Raised drain covers can catch the belly of a pool cleaner and leave it stranded. Two small wheels under its lid are to roll it across.

- Each turns on a fixed stainless pin of 4 mm diameter and 24 mm length, whose axis lies 2 mm above the lid's underside.
- The housing in the lid is 9.6 mm wide and 25.6 mm long at its mouth, its walls close in upward with 1° of draft, and its roof is 12.6 mm above the pin's axis.
- The wheel should stand at least 8 mm below the lid.
- Set down carelessly on land, the whole machine may rest on one wheel: 75 N.
- It may cross covers at a slant, and must not mark a vinyl liner.
- Water with sand, no grease, no upkeep. 40,000 a year.

A wheel of 22 mm diameter stands 9 mm below the lid and still has 1.6 mm above it in the housing. At 8 mm wide it leaves 0.8 mm on each side at the housing's mouth, and 0.6 mm beside the top of the wheel, for sand to pass.

Acetal runs on a stainless pin with water alone. The hub keeps the full 8 mm of width, so 75 N on the 4 mm pin makes only 2.3 MPa. The bore is 4.3 mm, loose enough not to bind on grit.

Between hub and tread the wheel thins to a 2.2 mm web. That avoids a thick lump, which would sink and cool slowly.

The tread's edges are rounded by 1.2 mm, so that it can cross a cover at a slant without cutting into a liner. The tread is highest in its middle, where the two mould halves meet, and falls away by 0.15 mm to each side as draft. Both sides are alike, so it can't be fitted the wrong way round.

The part in FreeCAD (millimetres):

```python
"""Castor. Rolls over drain covers. z runs along the pin, from the middle of the wheel."""

import FreeCAD as App
import Part
from FreeCAD import Vector

castor_d = 22
castor_w = 8
castor_pin = 4

r, half, bore = castor_d / 2, castor_w / 2, castor_pin / 2 + 0.15
upper = [(bore, half), (bore + 2, half), (bore + 2.2, 1.1), (r - 2.4, 1.1), (r - 2.2, half), (r - 0.15, half)]
points = upper + [(r, 0)] + [(x, -z) for x, z in upper[::-1]]
outline = Part.makePolygon([Vector(x, 0, z) for x, z in points + points[:1]])
castor = Part.Face(outline).revolve(Vector(0, 0, 0), Vector(0, 0, 1), 360)

# round the outer corners of the tread
rims = [e for e in castor.Edges if isinstance(e.Curve, Part.Circle) and abs(e.Curve.Radius - (r - 0.15)) < 1e-4]
castor = castor.makeFillet(1.2, rims)

result = castor
Part.show(result)
```
